Steering flaps on a towed vehicle turn on a shaft at each end. Design the bearing for one end.

Work from the face of the aluminium support that looks at the flap. The support is 12 mm thick there and has a 25 mm reamed hole right through. The stainless shaft is 19.97 mm across. The flap's end stands 2.5 mm from the datum face, and flap and support are both 36 mm wide at the hinge.

Water load on the flap puts up to 240 N on each bearing. The flap moves ±20° at up to 90°/s, and may also rest its own weight, about 35 N, endways on the bearing. It runs in sea water, often with sand, and gets no grease. The yearly need is 48.

Loads are light: 240 N over 20 × 13 mm is 0.9 MPa. Sea water and the lack of grease decide the material instead. Acetal runs wet, swells little, and keeps the stainless shaft off the aluminium. At 48 a year it is turned and parted from rod, with no mould.

A flange takes the endways load. It is 2 mm thick, which leaves the flap 0.5 mm of play in the 2.5 mm gap. The flap's other end has the same play, so the gap here can open to 3 mm. If the press fit ever slackens, the flap keeps the bush from working out by more than 1 mm, and 10 mm of the sleeve stays in its hole. At 32 mm across, the flange stays inside the 36 mm profile and out of the flow.

The sleeve is 11 mm long, 1 mm short of the support's far side. Its outside is 25.09 mm for a press fit, and its 20.2 mm bore still leaves clearance on the shaft after pressing.

The model, in CadQuery:

```python
"""Flap bush."""

import cadquery as cq

SHAFT_D = 20
BUSH_D = 25
BUSH_FLANGE = 2

r, bore = BUSH_D / 2 + 0.045, SHAFT_D / 2 + 0.1

# water-lubricated; its flange takes the end thrust, and is captive between support and flap
result = (
    cq.Workplane("XZ")
    .polyline([
        (bore, -11),
        (r - 0.5, -11),
        (r, -11 + 0.5),
        (r, 0),
        (16, 0),
        (16, BUSH_FLANGE),
        (bore + 0.5, BUSH_FLANGE),
        (bore, BUSH_FLANGE - 0.5),
    ])
    .close()
    .revolve(360, (0, 0, 0), (0, 1, 0))
)
```
